One half of the outer link of a folding jib. Datum: elbow axis (x = 0) and the inner link's underside (z = 0).

- Hub: upright tube, 80 outside, from z 20 to 190.
- Its mirror image meets it at the link's middle plane. Together they are 60 wide, with the top at z 165.
- A 4 mm strip, 55 wide, closes the link from below between the two.
- Nose plate at x = 1885. The strip runs on past it with its underside at z 80, and the rope guide hangs from that at x = 2000; the higher the underside is, the higher the load can go.
- Load: 981 N down at x = 2000, so 2.0 kNm at the hub.
- At the end of the fold the side meets a buffer 83 from the axis with 7 kN.
- Indoors, painted. 200 a year.

Stiffness for little weight asks for a deep, thin box. Each half is one piece of 2.5 mm S355, laser-cut, with half of the top folded over at a 5 mm inside radius. One fold is simple to make, and the two halves meet in a seam along the top.

From the hub to x = 1480 the side is 137 mm deep, down to z 28. With the closing strip the link has I of about 2.6 × 10⁶ mm⁴, and 2.0 kNm gives some 57 MPa. From there the lower edge climbs to z 80 at x = 1790, which leaves 85 mm at the nose.

The rear edge meets the hub at x = 29, and the folded top is cut to the hub's 40 mm radius for its weld. The buffer's 7 kN lands close to the hub, but on thin sheet; I would check that with a push test.

CAD program (build123d, mm):

```python
"""Outer left half."""

import math
from build123d import *

HUB_D = 80
OUTER_WIDTH, OUTER_SHEET, OUTER_BEND_R = 60, 2.5, 5
OUTER_TOP, OUTER_BOTTOM, NECK_BOTTOM = 165, 28, 80
BELLY_X, NECK_X, OUTER_FRONT = 1480, 1790, 1885
OUTER_INSIDE = OUTER_WIDTH - 2 * OUTER_SHEET
OUTER_REAR = math.sqrt(HUB_D**2 - OUTER_INSIDE**2) / 2  # where a side meets the hub
OUTER_BEND_REAR = math.sqrt((HUB_D / 2) ** 2 - (OUTER_INSIDE / 2 - OUTER_BEND_R) ** 2)
UP = (Align.CENTER, Align.CENTER, Align.MIN)


def outer_side_outline(top):
    """The fish-bellied side, from its lower edge up to top."""
    return [(OUTER_REAR, OUTER_BOTTOM), (BELLY_X, OUTER_BOTTOM), (NECK_X, NECK_BOTTOM), (OUTER_FRONT, NECK_BOTTOM), (OUTER_FRONT, top), (OUTER_REAR, top)]


side = 1

bend_start = OUTER_TOP - OUTER_BEND_R - OUTER_SHEET
with BuildPart() as half:
    with BuildSketch(Plane.YZ):
        RectangleRounded(OUTER_WIDTH, 2 * OUTER_TOP, OUTER_BEND_R + OUTER_SHEET)
        RectangleRounded(OUTER_INSIDE, 2 * (OUTER_TOP - OUTER_SHEET), OUTER_BEND_R, mode=Mode.SUBTRACT)
    extrude(amount=OUTER_FRONT)
    split(bisect_by=Plane.XZ, keep=Keep.TOP if side < 0 else Keep.BOTTOM)
    with BuildSketch(Plane.XZ):
        Polygon(*outer_side_outline(OUTER_TOP + 1), align=None)
        with Locations((0, bend_start)):
            Rectangle(OUTER_BEND_REAR, OUTER_TOP, align=(Align.MIN, Align.MIN), mode=Mode.SUBTRACT)
    extrude(amount=OUTER_WIDTH, both=True, mode=Mode.INTERSECT)
    with Locations((0, 0, bend_start)):
        Cylinder(HUB_D / 2, OUTER_TOP, align=UP, mode=Mode.SUBTRACT)

result = half.part
```
